- Closes the encoder chamber at the rear of a motor against oil mist and spray (IP65). It stands in the cooling air.
- Seat: a flat face, taken as datum, with a round boss 145.85 dia and 10 high. An O-ring of 2.5 cord sits in the boss.
- Threads in the face: four M5 on a 172 circle, at 0, 90, 180 and 270°. The face is plain between them.
- Inside: a central screw head reaches 39 mm from the datum; a circuit board's corners reach 66.3 mm from the axis at 29 to 31.
- A fan hub turns 141 mm from the datum.
- It comes off for sensor adjustment, after years in place.
- Quantity: 1,000 a year.

A closed cup with a flange suits a gravity die casting in A356: it is tight, needs no welds, and 2° of draft lets it leave the die. Only the seat and rim are turned.

The seat is bored to 146 over 11 mm, 1 mm deeper than the boss, so the flange and not the boss stops the cover. A lead-in at its mouth spares the O-ring. The inside ends 45 mm from the datum, 6 mm beyond the screw head, and passes the board's corners with about 4.6 mm. The crown is 5 thick; the side wall is about 7, or 6 where it is bored.

The flange is 184 across and 6 thick. An O-ring sticks with age, and a round cover gives no grip. So two M5 threads stand opposite each other between the four holes; screws turned in there push against the plain face and lift the cover.

The model, in build123d:

```python
"""Encoder cover."""

from math import hypot, radians, tan
from build123d import *

DIAGONALS = 45
CLEAR = {2.5: 2.9, 3: 3.4, 4: 4.5, 5: 5.5, 6: 6.6, 8: 9, 10: 11}
BOSS_D = 146
BOSS_H = 10
COVER_H, COVER_WALL, COVER_FLANGE_D, COVER_FLANGE_T, COVER_CIRCLE, COVER_DRAFT = 50, 5, 184, 6, 172, 2
JACK_THREAD = 5  # two cover screws, moved to these threads, push the cover off its O-ring


def half_section(points, rounded=(), radius=0):
    """The (radius, z) outline of a turned piece, with the listed corners rounded."""
    with BuildSketch(Plane.XZ) as section:
        Polygon(*points, align=None)
        if rounded:
            fillet([v for v in section.vertices() if any(hypot(v.X - r, v.Y - z) < 1e-6 for r, z in rounded)], radius)
    return section.sketch


def cover_outline(bore):
    """The drafted cup of the encoder cover, from the top of its flange over the crown to the inside."""
    lean, outer = tan(radians(COVER_DRAFT)), BOSS_D / 2 + COVER_WALL + 1
    return [(outer, COVER_FLANGE_T), (outer - (COVER_H - COVER_FLANGE_T) * lean, COVER_H), (0, COVER_H), (0, COVER_H - COVER_WALL), (bore - (COVER_H - COVER_WALL) * lean, COVER_H - COVER_WALL)]


seat, cast_bore = BOSS_D / 2, BOSS_D / 2 - 1
cup = cover_outline(cast_bore)
with BuildPart() as cover:
    revolve(half_section([(cast_bore, 0), (COVER_FLANGE_D / 2, 0), (COVER_FLANGE_D / 2, COVER_FLANGE_T), *cup], [cup[0], cup[1], cup[4]], 2), Axis.Z)
    revolve(half_section([(0, 0), (seat + 1, 0), (seat, 1), (seat, BOSS_H + 1), (0, BOSS_H + 1)]), Axis.Z, mode=Mode.SUBTRACT)
    with PolarLocations(COVER_CIRCLE / 2, 4):
        Hole(CLEAR[5] / 2)
    with PolarLocations(COVER_CIRCLE / 2, 2, DIAGONALS):
        Hole(JACK_THREAD / 2)

result = cover.part
```
